A palletizing robot's column turns almost a full circle. If its drive runs away, a pin under the column strikes this piece, which slides along a fixed bar and squeezes one of two springs.

Datum: the level bar's axis, at mid-travel.
- Bar: Ø40. Travel: 105 mm each way.
- Springs: Ø110 outside, 42 bore, 148 long as fitted, one at each side. Their far ends rest on ribs 178 mm from the datum.
- Pin: upright, Ø40, its axis 38 to 43 mm outward of the bar. Its straight tip spans 63 to 93 mm above the datum.
- Force at full stroke: 50 kN, from either side.
- The piece must not roll round the bar. A flat floor lies 82 mm below the datum.
- Room: 93 mm above, 62 mm inward, 90 mm outward.
- 60 a year, in a dry, greasy housing.

The ribs and springs leave 2 × (178 − 148) = 60 mm, so that is the thickness. I saw the block from bright C45 flat bar, which resists denting by the round pin better than mild steel.

It reaches 65 mm outward, past the pin's outer edge at 63 mm, and 55 mm inward, which just backs the Ø110 spring. The top is 88 mm above the axis, so the pin overlaps it by 25 mm, and 5 mm of the room above stays free. The bottom runs 2 mm over the floor; if the block starts to roll, its flat end touches and keeps it upright.

The pin pushes about 76 mm above the bar's axis. Beside the bore, 79.6 mm of width is left, so the bending stress is 50,000 × 76 / (79.6 × 60² / 6) = 80 MPa, which C45 carries easily.

The bore is 40.4 mm, loose enough to slide, with a 1 mm lead-in at each end for the bar.

CAD program (CadQuery, mm):

```python
"""Stop slider. Its flat end runs just over the floor, which keeps it upright.

The bar's axis is z; +y points up and -x outward. One face lies on z = 0, so the datum at mid-travel is z = 30.
"""

import cadquery as cq

LEAD_IN = 1
STOP_BAR_D = 40
STOP_BAR_PLAY = 0.4
SLIDER_X, SLIDER_Z, SLIDER_T = (-65, 55), (-80, 88), 60  # from the bar's axis

slider = cq.Workplane("XY", origin=(SLIDER_X[0], SLIDER_Z[0], 0)).box(
    SLIDER_X[1] - SLIDER_X[0], SLIDER_Z[1] - SLIDER_Z[0], SLIDER_T, centered=False
)

# A through bore for the bar, with a lead-in at each end.
slider = (
    slider.faces(">Z")
    .workplane(origin=(0, 0, 0))
    .hole(STOP_BAR_D + STOP_BAR_PLAY)
    .edges("%CIRCLE")
    .chamfer(LEAD_IN)
)

result = slider
```
